This part joins the worm gearbox of a tilting welding positioner to its right-hand pivot and tilt clamp. Positions are from the tilt axis, x toward the motor; heights are from the gearbox's side face.

- Bolt to the gearbox through its four 8.5 mm holes at x = ±40, y = ±35 mm, with M8 screws.
- Hold a bronze bush, 30 mm outside and 20 mm long, on the axis.
- Hold a clamp nut with a 20.05 mm seat, 19 mm long, at x = 67 mm, and back its collar.
- Pass 300 N m from the gearbox to that nut: 300 / 0.067 = 4.5 kN across it.
- The fixed upright stands at 26 mm height, and its pivot boss at 21 mm.
- While tilting, clear frame parts 98 mm from the axis on the motor side and 76 mm elsewhere.
- 1,000 a year, for a laser and machining shop.

Bush, nut and gearbox holes all lie in one flat plane, so a single plate can carry them. It is laser-cut from 20 mm S235; the bush and nut seats are then bored, because a cut edge is too rough for a press fit.

The 20 mm thickness matches the bush and leaves 1 mm to the pivot boss. It also gives the nut's seat its full 19 mm, where 4.5 kN makes 4,500 / (20 × 19) = 12 MPa on average.

Only 6 mm remains between plate and upright. An M8 screw head is 8 mm high and would strike the upright, so the four 9 mm holes have counterbores 14 mm wide and 10 mm deep.

The plate is 94 mm wide. It reaches 85 mm toward the motor, which leaves 8 mm of steel beyond the nut's hole, and 52 mm the other way. Its far corners swing at about 96 mm, inside the 98 mm limit.

The model, in build123d:

```python
"""Right cheek."""

from build123d import *

ARC_R = 67
BUSH_D = 30
CHEEK, CHEEK_T, CHEEK_ARM, CHEEK_SINK = 94, 20, 85, 10
NUT_D = 20
CASE_HOLES = (80, 70)


def cheek(reach):
    """x runs toward the motor; the worm box bears on z = 0."""
    with BuildPart() as p:
        with BuildSketch(), Locations((-CHEEK / 2 - 5, 0)):
            RectangleRounded(CHEEK / 2 + 5 + reach, CHEEK, 2, align=(Align.MIN, Align.CENTER))
        extrude(amount=CHEEK_T)
        Hole(BUSH_D / 2)
        with Locations((0, 0, CHEEK_T)), GridLocations(*CASE_HOLES, 2, 2):
            CounterBoreHole(4.5, 7, CHEEK_SINK)
    return p.part


with BuildPart() as p:
    add(cheek(CHEEK_ARM))
    with Locations((ARC_R, 0)):
        Hole(NUT_D / 2)

result = p.part
```
